The bottom shell of a 6 kg bench spectrophotometer carries all that is inside, and people lift the instrument by hand. Places are x/y from the body's front left corner, heights from the table, in mm.

- A 3 mm thick wall stands on it at height 36, with an inner rebate 1.3 wide and 2.8 high. Outline: 238 wide, 338 behind y = 146, 385 deep, with a 94 radius nose round 256/146.
- Deck bosses for 3.5 mm screws end at height 120, over 30/30, 208/30, 30/355 and 308/355.
- Optical bench, underside at 77: 4 mm holes at 30/180, 284/92 and 308/294. It must not be twisted. A skirt round its edge hangs down to 67; its inner face runs 8 mm to the left of the hole at 30/180 and 8 mm behind the one at 308/294.
- Circuit board, underside at 42, cooled from below: 3.5 mm holes at 105/338, 118/358, 195/286, 195/358, 285/286 and 285/358.
- Spills leave an 8.4 mm spout, which ends at height 59 over 286/255. They must reach the table without wetting the inside.
- Stick-on feet are 3 high.
- 3,000 a year.

Deck, optical bench and circuit board need supports at three heights, and a spill has to pass between them. One PC-ABS injection moulding with 3 mm walls does it all, and is tough enough for 6 kg set down hard.

The supports are hollow towers with 2.5 mm walls, because solid ones would leave sink marks. Four reach height 119.7. A screw goes up inside each into the deck. The same four screws clamp the wall too. Towers that met the deck's bosses at 120 would take the pull themselves and the wall might sit loose, so they stop 0.3 mm short and the wall closes first. A tongue 1.1 mm thick and 2.5 mm high keeps the wall in line.

The optical bench gets only three posts, so a twisted base cannot twist it. The wide part of these posts ends at 66, 1 mm below the skirt, and necks 11 mm high carry the bench. If the wide part rose past the skirt's edge, the posts at 30/180 and 308/294 would clear it by only 0.1 mm, which mouldings of this size cannot hold, and the skirt might land on them. Six shorter ones carry the board, above 14 vent slots of 30 x 2.5 mm.

For spills, another tower is open at both ends. Its 11 mm mouth surrounds the last 5 mm of the spout with about 1.2 mm to spare, and it empties 3 mm above the table.

The body overhangs its plinth by about 14 mm, 20 mm above the table. Fingertips can lift it there.

The model, in CadQuery:

```python
"""Base."""

from math import radians, sqrt, tan
import cadquery as cq

WALL = 3
LAP = 2.5
LIP = 1.1
FRONT_W, REAR_W, DEPTH, CORNER_R, PLINTH = 238, 338, 385, 9, 15
CX, CY = 256, 146
NOSE_R = 94
FOOT_H = 3
STEP_Z = 20
BASE_Z = 36
TOWERS, TOWER_Z = [(30, 30), (208, 30), (30, 355), (308, 355)], 119.7  # 0.3 short of the deck's bosses, so that the wall closes first
PILOT = {2.2: 1.8, 2.9: 2.4, 3.5: 2.9}
CLEAR = {2.2: 2.5, 2.9: 3.4, 3: 3.4, 3.5: 4.5}
BENCH_Z = 80
UNDER_Z = BENCH_Z - WALL
BENCH_POSTS = [(30, 180), (284, 92), (308, 294)]
BENCH_NECK = 11  # the posts' wide part ends 1 mm below the optical bench's skirt
REFERENCE = (286, 255)
SPOUT_D = 9
DRAIN_Z = 64
BOARD = (100, 281, 42)
BOARD_W = 190
BOARD_HOLES = [(5, 57), (18, 77), (95, 5), (95, 77), (185, 5), (185, 77)]  # all clear of the optical bench above


def peg(points, d, root, tip, draft=0.6):
    """Round bosses or cored holes, d across at the root and narrowing to the tip."""
    h = abs(tip - root)
    cone = cq.Solid.makeCone(
        d / 2,
        d / 2 - h * tan(radians(draft)),
        h,
        cq.Vector(0, 0, root),
        cq.Vector(0, 0, 1 if tip > root else -1),
    )
    return cq.Workplane("XY").pushPoints(points).eachpoint(lambda loc: cone.moved(loc))


def bore(d, z0, z1, points):
    return cq.Workplane("XY", origin=(0, 0, z0)).pushPoints(points).circle(d / 2).extrude(z1 - z0)


def pilot(screw, mouth, bottom, points):
    """Cored holes in which a screw forms its thread."""
    return peg(points, PILOT[screw], mouth, bottom)


def pull(sketch, root, tip, draft=0.6):
    """Extrudes a plan from the height root, narrowing to the height tip."""
    solid = cq.Workplane("XY").placeSketch(sketch).extrude(abs(tip - root), taper=draft)
    if tip < root:
        solid = solid.mirror("XY")
    return solid.translate((0, 0, root))


def plan(inset):
    """The housing seen from above: a box with a round nose at the right."""
    front, rear, back = FRONT_W - inset, REAR_W - inset, DEPTH - inset
    r = NOSE_R - inset
    wire = (
        cq.Workplane("XY")
        .moveTo(inset, inset)
        .lineTo(front, inset)
        .lineTo(front, CY - sqrt(r**2 - (front - CX) ** 2))
        .threePointArc((CX + r, CY), (rear, CY + sqrt(r**2 - (rear - CX) ** 2)))
        .lineTo(rear, back)
        .lineTo(inset, back)
        .close()
        .val()
    )
    return (
        cq.Sketch()
        .face(wire)
        .vertices(cq.selectors.BoxSelector((0, 40, -1), (400, 300, 1)))
        .fillet(3 + inset % PLINTH)
        .reset()
        .vertices("<Y or >Y")
        .fillet(CORNER_R - inset % PLINTH)
        .reset()
    )


def base_body(inset):
    return (
        pull(plan(inset), BASE_Z, STEP_Z + inset, draft=2)
        .faces("<Z")
        .edges()
        .fillet(4 - inset)
        .union(pull(plan(PLINTH + inset), STEP_Z + inset, FOOT_H + inset, draft=2))
    )


BOARD_POSTS = [(BOARD[0] + x, BOARD[1] + y) for x, y in BOARD_HOLES]
POSTS = [(TOWERS, 19, TOWER_Z), (BENCH_POSTS, 18, UNDER_Z - BENCH_NECK), (BOARD_POSTS, 13, BOARD[2] - 6), ([REFERENCE], 19, DRAIN_Z)]
SKIN = 2.5

result = (
    base_body(0)
    .union(pull(plan(WALL - LIP), BASE_Z, BASE_Z + LAP, draft=0))
    .cut(pull(plan(WALL), BASE_Z, BASE_Z + LAP, draft=0))
    .cut(base_body(WALL))
)
for points, d, top in POSTS:
    result = result.union(peg(points, d, FOOT_H + 1, top, draft=1))
for points, d, top in POSTS:
    result = result.cut(peg(points, d - 2 * SKIN, FOOT_H, top - SKIN - 0.5, draft=1))
result = result.cut(bore(CLEAR[3.5], TOWER_Z, TOWER_Z - WALL, TOWERS))
result = result.cut(bore(SPOUT_D + 2, DRAIN_Z, DRAIN_Z - WALL, [REFERENCE]))

# vents under the main board
vents = (
    cq.Workplane("XY", origin=(BOARD[0] + BOARD_W / 2, BOARD[1] + 40, FOOT_H))
    .rarray(10, 1, 14, 1)
    .slot2D(30, 2.5, 90)
    .extrude(WALL)
)
result = result.cut(vents)

for points, screw, top, h in ((BENCH_POSTS, 3.5, UNDER_Z, BENCH_NECK), (BOARD_POSTS, 2.9, BOARD[2], 6)):
    result = result.union(peg(points, 2.4 * screw, top - h, top))
    result = result.cut(pilot(screw, top, top - h - WALL, points))
```
